Design the piece that spreads the screws' force over a wooden propeller. The beech hub is 44 mm across and 22 thick, with a 10 mm bore. It sits against a flange on the engine's crankshaft, which has four M5 threads on a 29 mm circle. A 10 mm pilot on the shaft stands 14 mm out of the hub's free face.

Four M5 socket screws, with heads of 8.5 mm, clamp the stack with 5 kN in all, and friction carries the torque of a two-stroke twin at 7,500 rpm. Beech crushes across the grain at about 8 MPa. The piece must run true, and it stands in rain and exhaust. Quantity: 150 a year.

Bare screw heads would press on about 130 mm² of beech, which is 38 MPa, and sink in. A flange of the hub's full 44 mm leaves about 1,260 mm² after its holes and chamfers, so 5 kN makes 4 MPa, half of what the wood bears.

The piece is round, so it is turned from 6061-T6 bar, drilled in a jig and anodised against the weather. The flange is 4 mm thick, with four 5.5 mm holes on the 29 mm circle.

A collar 18 mm across and 6 mm long stands on the free side. With it the 10.1 mm bore guides on 9 mm of the pilot instead of 3, so the washer sits square and central. The screw heads pass the collar with 1.25 mm to spare. The rims at both ends have a 0.5 mm chamfer, which also helps the bore onto the pilot.

The model, in CadQuery:

```python
"""Pusher washer."""

import cadquery as cq

LEAD_IN = 0.5
CLEAR = {2.2: 2.5, 2.5: 2.9, 2.9: 3.2, 3: 3.4, 4: 4.5, 5: 5.5, 6: 6.6}  # clearance holes by thread
PUSHER_HUB = (44, 22)
PUSHER_CIRCLE = 29
PILOT_D = 10


WASHER_T = 4


def make_pusher_washer():
    return (
        cq.Workplane("XY")
        .circle(PUSHER_HUB[0] / 2)
        .extrude(WASHER_T)
        .faces(">Z")
        .workplane()
        .circle(18 / 2)
        .extrude(6)
        .faces(">Z")
        .workplane()
        .hole(PILOT_D + 0.1)
        .faces("<Z or >Z")
        .edges()
        .chamfer(LEAD_IN)
        .faces("<Z")
        .workplane()
        .polarArray(PUSHER_CIRCLE / 2, 45, 360, 4)
        .hole(CLEAR[5])
    )


result = make_pusher_washer()
```
